We need a trim plate for the left hip of a toy robot that hides two screws and comes off again when the leg is repaired. It sits on a flat round face 26.4 mm across.

With the face's centre as the datum, x to the robot's rear and y up along the face, the screw wells open at (−1.2, 9.5) and (−0.2, −7.2). They are about 4.8 mm across. The wells are not square to the face: going in, they lean 13° upward. The nearer screw head is 4 mm down. The plate is put on square to the face and has to find its place without a jig. It bears no load beyond a child's grip. One goes on each robot, 100,000 a year.

The leaning wells are the awkward part. A straight peg along a well would need the plate to go on at an angle and wouldn't draw from the mould with it. So the two pegs stand square to the plate but are cones of 13° a side, 3.6 mm at the tip and 4.2 mm at the face. One flank then lies parallel to the well's wall, about 0.3 mm from it, and the plate drops straight on. That 0.3 mm is close enough for trim. The pegs reach only 1.3 mm in, well clear of the screw heads, and a spot of cement holds the plate until someone prises it off.

The plate is beige ABS, injection moulded, 1.3 mm thick. Its four rounded corners reach about to the edge of the face, and the upper well is covered with some 0.4 mm to spare. The edges slope in by 15°, which softens them for the hand. A raised ring 10 mm across in the middle is decoration.

CAD program (CadQuery, mm):

```python
"""Left hip cover."""

import math
import cadquery as cq

WELL_D = 4.8
DRUM_FACE = (9.5, 10, -6)
DRUM_LEAN = 13
THIGH_SCREWS = [(8.8, 3.3), (9.8, -13)]
HIP_COVER = [(-3.5, 13.5, 5), (17, 5.5, 7), (1, -15.5, 5), (-15.5, -3, 6)]  # about the middle of the drum's face
HIP_COVER_T = 1.3


def make_left_hip_cover():
    """It lies on the slanted face of the drum, the round top of the thigh, and hides the thigh's screws.

    Its origin is the middle of that face, with x to the rear, y up along the face and z outward.
    DRUM_FACE (x, y, z) and THIGH_SCREWS (y, z) are measured from the hip axis instead, with x outward, y to the rear and z up.
    """
    plugs = [(y - DRUM_FACE[1], (z - DRUM_FACE[2]) / math.cos(math.radians(DRUM_LEAN))) for y, z in THIGH_SCREWS]

    corners = [(x, y) for x, y, _ in HIP_COVER]
    outline = cq.Sketch().polygon(corners + corners[:1])
    for x, y, r in HIP_COVER:
        outline = outline.reset().vertices(cq.selectors.NearestToPointSelector((x, y, 0))).fillet(r)
    cover = cq.Workplane("XY").placeSketch(outline.reset()).extrude(HIP_COVER_T, taper=15)

    boss = (
        cq.Workplane("XZ")
        .polyline([(0, 0.5), (5, 0.5), (4.7, HIP_COVER_T + 0.9), (3.2, HIP_COVER_T + 0.9), (2.8, HIP_COVER_T + 0.3), (0, HIP_COVER_T + 0.3)])
        .close()
        .revolve(360, (0, 0, 0), (0, 1, 0))
        .edges(">Z")
        .edges(cq.selectors.RadiusNthSelector(-1))
        .fillet(0.5)
    )

    # pegs that find the wells
    pegs = (
        cq.Workplane("XY", origin=(0, 0, -1.3))
        .pushPoints(plugs)
        .circle((WELL_D - 1.2) / 2)
        .extrude(1.6, taper=-DRUM_LEAN)
    )
    return cover.union(boss).union(pegs)


result = make_left_hip_cover()
```
